We need 300,000 upper housings a year for a 2 g servo. Each closes the gear space, guides the output and fixes the servo to a panel. Millimetres, from the centre of the 16.5 x 8.2 joint outline (R0.6), z up from the joint.

- Panel: top face z 0, cut-out 16.8 x 8.5, screws of 1.4 to 1.6 at x ±9.9.
- Piece below: four 0.97 holes, 2.5 deep, at (±7.1, ±2.95).
- Motor end, x -4.0: nothing above z 1.0.
- Gear pin, x -0.025: 0.7 diameter, top z 6.7. Gears 6.9 across to z 3.3, then 2.9 to z 5.73.
- Output, x 4.1: gears 6.93 across to z 1.7 and 6.5 from z 3.5 to 5.7, then a 3.1 journal. A nib, 36 degrees wide, radius 2.3 to 3.25, tops out at z 6.2. It points to +x at mid travel; stop it at ±100 degrees.
- Arm's hub: 4.5 across, from z 7.4.

Loads: 2.8 N sideways at z 9.8 (4.5 from an arm's inner hole), 30 N down, 19.6 mN m at the stops.

The gears leave little room beside them: a 6.93 mm wheel inside an 8.2 mm case. I mould PA6 with 0.6 mm walls and ease them to about 0.5 mm round the wheels. The roof is low and slopes at the motor end, and only a two-lobed turret rises over the tall gears.

The journal runs in a 3.12 mm bore, 1.2 mm long above its chamfer. A collar inside and a low ring outside give it that length. The gear pin ends in a blind seat, and a 0.4 mm boss on the turret leaves 0.5 mm of plastic over it.

Two ribs start 118 degrees from +x, so the nib's edge meets them at 100. The stop load is 19.6 / 2.8 = 7 N.

The ears are 0.8 mm thick with 1.7 mm holes, and rest on the panel close to the wall. Four 1.0 mm dowels, 2.3 mm long, press into the piece below and give glue a surface against the 30 N.

The part in CadQuery (millimetres):

```python
"""Top case. Heights here are from the servo's base: the joint, z 0 in the brief, lies at z 10.9."""

import math
import cadquery as cq

CASE_L, CASE_W, CORNER_R = 16.5, 8.2, 0.6
UPPER_SEAM = 10.9
ROOF = 15.5
TURRET_TOP = 17.8
DRAFT = 0.5
EDGE_R = 0.15
SLOPE_L, SLOPE_H = 2.9, 2.1
EAR_SPAN, EAR_T, EAR_ROOT_R = 24.4, 0.8, 0.25
EAR_HOLE_D, EAR_HOLE_PITCH = 1.7, 19.8
EAR_PAD_L, EAR_PAD_W, EAR_PAD_H, EAR_PAD_PITCH = 2.0, 3.0, 0.08, 20.8  # the low pad across each ear's hole
BIG_LOBE_D, SMALL_LOBE_D, WAIST_R, TURRET_EDGE_R, TURRET_FOOT_R = 8.0, 5.1, 0.7, 0.25, 0.25
WEB_TOP = 16.5  # the straight web that fills the turret's waist
RING_D, RING_H, RING_BLEND_R = 4.8, 0.2, 0.5
BOSS_D, BOSS_H = 2.0, 0.4
PIP_FOOT_D, PIP_TIP_D, PIP_H, PIP_BLEND_R = 0.9, 0.5, 0.9, 0.4  # the moulding's gate
STAGES = [(8, 45, 0.15, 20, 0.75, 0.75, 1.25),
          (10, 45, 0.15, 20, 0.5, 0.95, 1.1),
          (11, 44, 0.15, 25, 0.25, 1.0, 1.1),
          (9, 24, 0.25, 25, 0.3, 0.95, 1.0)]
CENTRES = [(pinion + wheel) * module / 2 for pinion, wheel, module, *_ in STAGES]
OUTPUT_X = 4.1
PIN_X = OUTPUT_X - CENTRES[3]
RUN = 0.02  # of the gears' bores and the output's bearing, which ground core pins hold to 0.01
GAP = 0.1
CLEAR = 0.15
SLIP = 0.05
END_PLAY = 0.03  # at each thrust face
WALL, INNER_R = 0.6, 0.25
GEAR_ROOM_R = 3.6
DOWEL_D, DOWEL_L, DOWEL_X, DOWEL_Y = 1.0, 2.3, 7.1, 2.95  # four, moulded on the top case
PEG_CHAMFER = 0.15
CEILING = TURRET_TOP - WALL
STOP_ANGLE, STOP_RIB_ARC = 100, 14
PIN_D, PIN_L, PIN_Z = 0.7, 8.0, 9.6
FACES, WHEEL_GAP = (0.7, 0.7, 1.4, 2.2), 0.2
OUTPUT_Z = UPPER_SEAM + GAP + sum(FACES[:3]) + 3 * WHEEL_GAP
OUTPUT_FACE = FACES[3]
THIRD_TOP = OUTPUT_Z + OUTPUT_FACE + END_PLAY
NIB_ARC = 36
SPLINE_D = 3.1
SPLINE_TOP = 20.3


def level(z, x=0):
    return cq.Workplane("XY", origin=(x, 0, z))


def polar(r, angle, x=0):
    """The point at an angle on the circle of radius r about x."""
    return (x + r * math.cos(math.radians(angle)), r * math.sin(math.radians(angle)))


def rim_at(part, z):
    """The edges that lie flat at height z."""
    return part.edges().filter(
        lambda e: abs(e.BoundingBox().zmin - z) < 1e-3 and abs(e.BoundingBox().zmax - z) < 1e-3
    )


def circle_at(part, z, x, d):
    """The round edge of diameter d about x, at height z."""
    return rim_at(part, z).filter(
        lambda e: e.geomType() == "CIRCLE" and abs(e.radius() - d / 2) < 0.03 and abs(e.arcCenter().x - x) < 0.01
    )


def footprint(inset=0.0):
    return (
        cq.Sketch()
        .rect(CASE_L - 2 * inset, CASE_W - 2 * inset)
        .vertices()
        .fillet(max(CORNER_R - inset, INNER_R))
    )


def sector(plane, inner_r, outer_r, start, arc):
    return (
        plane.moveTo(*polar(inner_r, start))
        .lineTo(*polar(outer_r, start))
        .threePointArc(polar(outer_r, start + arc / 2), polar(outer_r, start + arc))
        .lineTo(*polar(inner_r, start + arc))
        .threePointArc(polar(inner_r, start + arc / 2), polar(inner_r, start))
        .close()
    )


def corner_posts(d):
    """Plan of four posts, d across about the dowels, which run out into the corners of the case."""
    reach = d / 2 + WALL
    return (
        cq.Sketch()
        .rarray(2 * DOWEL_X + reach, 2 * DOWEL_Y + reach, 2, 2)
        .rect(d + reach, d + reach)
        .reset()
        .vertices()
        .fillet(d / 2)
    )


def turret_plan(z, inset, waisted):
    """The turret's two lobes: with their waist, or joined by tangents."""
    big, small = BIG_LOBE_D / 2 - inset, SMALL_LOBE_D / 2 - inset
    span, hollow = CENTRES[3], WAIST_R + inset
    if waisted:
        reach_big, reach_small = big + hollow, small + hollow
        big_end = 180 - math.degrees(math.acos((span**2 + reach_big**2 - reach_small**2) / (2 * span * reach_big)))
        small_end = math.degrees(math.acos((span**2 + reach_small**2 - reach_big**2) / (2 * span * reach_small)))
    else:
        big_end = small_end = math.degrees(math.acos((small - big) / span))
    right_start, right_end = polar(big, -big_end, OUTPUT_X), polar(big, big_end, OUTPUT_X)
    left_start, left_end = polar(small, small_end, PIN_X), polar(small, -small_end, PIN_X)
    plan = level(z).moveTo(*right_start).threePointArc((OUTPUT_X + big, 0), right_end)
    if waisted:
        plan = plan.tangentArcPoint(left_start, relative=False)
    else:
        plan = plan.lineTo(*left_start)
    plan = plan.threePointArc((PIN_X - small, 0), left_end)
    if waisted:
        plan = plan.tangentArcPoint(right_start, relative=False)
    return plan.close()


def top_form(inset=0.0):
    """The top case as one solid, without ears; with an inset, the room inside it."""
    slant = cq.Plane(origin=(SLOPE_L - CASE_L / 2, 0, ROOF), xDir=(0, 1, 0), normal=(-SLOPE_H, 0, SLOPE_L))
    form = (
        level(UPPER_SEAM)
        .placeSketch(footprint(inset))
        .extrude(ROOF - inset - UPPER_SEAM, taper=DRAFT)
        .cut(cq.Workplane(slant).workplane(offset=-inset).rect(2 * CASE_L, 2 * CASE_L).extrude(CASE_L))
        .edges()
        .filter(lambda e: e.BoundingBox().zmin > UPPER_SEAM + EAR_T)
        .fillet(EDGE_R)
    )
    foot = ROOF - inset - 2 * EDGE_R
    lobes = (
        turret_plan(foot, inset, waisted=True)
        .extrude(TURRET_TOP - inset - foot)
        .faces(">Z")
        .edges()
        .fillet(EDGE_R if inset else TURRET_EDGE_R)
    )
    web = turret_plan(foot, inset, waisted=False).extrude(WEB_TOP - inset - foot)
    if not inset:
        web = web.faces(">Z").edges().fillet(TURRET_EDGE_R)
    return form.union(lobes).union(web)


ear_top = UPPER_SEAM + EAR_T
bearing_d = SPLINE_D + RUN
bearing_foot = OUTPUT_Z + OUTPUT_FACE + SLIP
rib_foot = bearing_foot + SLIP
seat_foot = THIRD_TOP + END_PLAY
envelope = level(UPPER_SEAM).placeSketch(footprint()).extrude(TURRET_TOP - UPPER_SEAM, taper=DRAFT)

# Ears: a plate blended into the walls, and trimmed to its half round ends and their rounded edge
case = top_form().union(level(UPPER_SEAM).rect(EAR_SPAN + CASE_W, 2 * CASE_W).extrude(EAR_T))
case = (
    rim_at(case, ear_top)
    .filter(lambda e: abs(e.Center().x) < CASE_L / 2 and abs(e.Center().y) < CASE_W / 2)
    .fillet(EAR_ROOT_R)
)

# The turret's foot, blended into the roof
foot = (
    turret_plan(ROOF - WALL, -2 * TURRET_FOOT_R, waisted=False)
    .extrude(WALL)
    .union(turret_plan(ROOF, 0, waisted=False).extrude(2 * TURRET_FOOT_R))
)
foot_top = foot.faces(">Z").val()
foot = (
    rim_at(foot, ROOF)
    .filter(lambda e: e.distance(foot_top) < 2.1 * TURRET_FOOT_R)
    .fillet(TURRET_FOOT_R)
    .intersect(envelope)
)
case = case.union(foot)

outline = (
    level(UPPER_SEAM)
    .slot2D(EAR_SPAN, CASE_W)
    .extrude(EAR_T, taper=DRAFT)
    .faces(">Z")
    .edges()
    .fillet(EDGE_R)
    .union(level(UPPER_SEAM).slot2D(EAR_SPAN - 3 * EDGE_R, CASE_W - 3 * EDGE_R).extrude(2 * EAR_T))
    .union(envelope)
)
case = (
    case.intersect(outline)
    .union(level(ear_top).rarray(EAR_PAD_PITCH, 1, 2, 1).rect(EAR_PAD_L, EAR_PAD_W).extrude(EAR_PAD_H))
    .cut(level(UPPER_SEAM).rarray(EAR_HOLE_PITCH, 1, 2, 1).circle(EAR_HOLE_D / 2).extrude(2 * EAR_T))
)

# Ring round the output, and the pin's boss with the gate on it
case = case.union(
    cq.Workplane(obj=cq.Solid.makeCone(RING_D / 2, RING_D / 2 - 2 * RING_H, RING_H, cq.Vector(OUTPUT_X, 0, TURRET_TOP)))
)
case = (
    circle_at(case, TURRET_TOP, OUTPUT_X, RING_D)
    .add(rim_at(case, TURRET_TOP + RING_H))
    .fillet(RING_BLEND_R)
)
case = case.union(level(TURRET_TOP, PIN_X).circle(BOSS_D / 2).extrude(BOSS_H))
case = circle_at(case, TURRET_TOP + BOSS_H, PIN_X, BOSS_D).fillet(EDGE_R)
case = case.union(
    cq.Workplane(obj=cq.Solid.makeCone(PIP_FOOT_D / 2, PIP_TIP_D / 2, PIP_H, cq.Vector(PIN_X, 0, TURRET_TOP + BOSS_H)))
)
case = circle_at(case, TURRET_TOP + BOSS_H, PIN_X, PIP_FOOT_D).fillet(PIP_BLEND_R)

# Gear room, its walls eased round the wheels, with the output's bearing, the pin's seat and two stop ribs
posts = level(UPPER_SEAM).placeSketch(corner_posts(DOWEL_D + GAP)).extrude(ROOF - UPPER_SEAM, taper=-DRAFT)
case = case.cut(top_form(WALL).cut(posts))
for x in (PIN_X, OUTPUT_X):
    case = case.cut(level(UPPER_SEAM, x).circle(GEAR_ROOM_R).extrude(OUTPUT_Z - UPPER_SEAM, taper=DRAFT))
case = case.union(level(bearing_foot, OUTPUT_X).circle(bearing_d / 2 + WALL).extrude(CEILING - bearing_foot))
case = case.union(level(seat_foot, PIN_X).circle(BOSS_D / 2).extrude(CEILING - seat_foot))
for start in (STOP_ANGLE + NIB_ARC / 2, -STOP_ANGLE - NIB_ARC / 2 - STOP_RIB_ARC):
    rib = sector(
        level(rib_foot, OUTPUT_X), SPLINE_D / 2 + WALL / 2, BIG_LOBE_D / 2 - WALL / 2, start, STOP_RIB_ARC
    ).extrude(CEILING - rib_foot)
    case = case.union(rib)
case = case.cut(level(bearing_foot, OUTPUT_X).circle(bearing_d / 2).extrude(SPLINE_TOP - bearing_foot))
case = case.cut(level(seat_foot, PIN_X).circle(PIN_D / 2).extrude(PIN_Z + PIN_L + GAP - seat_foot))
case = (
    circle_at(case, bearing_foot, OUTPUT_X, bearing_d)
    .add(circle_at(case, seat_foot, PIN_X, PIN_D))
    .chamfer(CLEAR)
)

# Dowels under the corner posts, which locate and hold the middle case
case = case.union(
    level(UPPER_SEAM).rarray(2 * DOWEL_X, 2 * DOWEL_Y, 2, 2).circle(DOWEL_D / 2).extrude(-DOWEL_L)
)
case = rim_at(case, UPPER_SEAM - DOWEL_L).chamfer(PEG_CHAMFER)

result = case
```
